This part is the pressure tube of an air cylinder. It joins two end caps and guides the piston between them.
- Bore 63 mm, for a piston with lip seals and a plastic guide band.
- 129.8 mm between the cap faces. Each cap enters the bore with a pilot 62.95 mm across and 7.4 mm long, which carries an O-ring.
- Four M8 screws at each end, on a 56.5 mm square about the bore axis, reach 20.9 mm in. Each pulls with up to 2.1 kN.
- 10 bar inside, and up to 34 bar for milliseconds as the piston is stopped.
- The piston carries a magnet. Switches for 8 mm T-slots (mouth 5.2, inside width 6.5, depth 5.6 mm) must fit anywhere along three sides.
- Stay inside a 75 mm square.
- -10 to +80 °C; 5,000 a year.

Switch slots along the whole length and four screw holes parallel to the bore suit an extrusion, so I use 6063-T6, sawn, faced, fine bored and anodised. The magnet also needs a non-magnetic wall.

The profile is 74 mm square, with a lobe round each screw. Two slots lie on each of three faces, 15.4 mm off the middle; the fourth face has none. Between a slot's rounded corner and the bore 2.6 mm remain. At 34 bar that gives 3.4 x 31.5 / 2.6 = 41 MPa, well within the alloy.

The 6.8 mm screw cores run right through and are tapped M8 for 24 mm from each end, 3 mm more than the screws reach. At both ends a lead-in 1.2 mm long, at 30° to the axis, lets seals and O-rings enter without being cut. A shallow V-groove runs beside each lobe.

CAD program (build123d, mm):

```python
"""Barrel."""

import math
from build123d import *

BORE = 63
STROKE = 80
PATTERN = 56.5  # ISO 15552 TG
CORNER = PATTERN / 2
M8 = (8, 1.25)
M8_CORE = 6.8
CAP_L = 35.6
BARREL_L = 121 + STROKE - 2 * CAP_L
BARREL_HALF = 37
LAND = 20  # half width of each face, up to the V-groove beside the lobe
V_SLOPE = 50
SLOT_AT = 15.4  # T-slots for 8 mm cylinder switches
SLOT_MOUTH, SLOT_W = 5.2, 6.5
SLOT_LIP, SLOT_DEPTH = 1.4, 5.6
SLOT_R = 1.5
BARREL_R = 0.4
BARREL_THREAD_L = 24
BORE_LEAD = 1.2  # 30 degree lead-in for the seals
SLOTTED_SIDES = (0, 90, 180)  # +y, -x and -y; the +x face has no slots


def tan(degrees):
    return math.tan(math.radians(degrees))


def barrel_outline():
    with BuildSketch() as slot:
        with Locations((0, BARREL_HALF - SLOT_LIP)):
            Rectangle(SLOT_W, SLOT_DEPTH - SLOT_LIP, align=(Align.CENTER, Align.MAX))
        fillet(slot.vertices().group_by(Axis.Y)[0], SLOT_R)
        with Locations((0, BARREL_HALF)):
            Rectangle(SLOT_MOUTH, 2 * SLOT_LIP + 1)
    foot = LAND + (BARREL_HALF - CORNER) / tan(V_SLOPE)
    with BuildSketch() as outline:
        Rectangle(PATTERN, PATTERN)
        for side in (*SLOTTED_SIDES, 270):
            Polygon((foot, CORNER), (LAND, BARREL_HALF), (-LAND, BARREL_HALF), (-foot, CORNER), align=None, rotation=side)
        with GridLocations(PATTERN, PATTERN, 2, 2):
            Circle(BARREL_HALF - CORNER)
        for side in SLOTTED_SIDES:
            with Locations(Rotation(0, 0, side)), GridLocations(2 * SLOT_AT, 0, 2, 1):
                add(slot.sketch, mode=Mode.SUBTRACT)
        lips = outline.vertices().filter_by(lambda v: abs(max(abs(v.X), abs(v.Y)) - BARREL_HALF) < 0.01 and min(abs(v.X), abs(v.Y)) < LAND + 0.1)
        roots = outline.vertices().filter_by(lambda v: LAND + 1 < min(abs(v.X), abs(v.Y)) < LAND + 3)
        fillet(lips + roots, BARREL_R)
    return outline.sketch


lead = BORE_LEAD * tan(30)
with BuildPart() as barrel:
    extrude(barrel_outline(), BARREL_L, dir=(0, 0, 1))
    for end in (Plane.XY.offset(BARREL_L), Plane((0, 0, 0), z_dir=(0, 0, -1))):
        with Locations(end):
            CounterSinkHole(BORE / 2, BORE / 2 + lead, counter_sink_angle=60)
            with GridLocations(PATTERN, PATTERN, 2, 2):
                CounterBoreHole(M8_CORE / 2, M8[0] / 2, BARREL_THREAD_L)

result = barrel.part
```
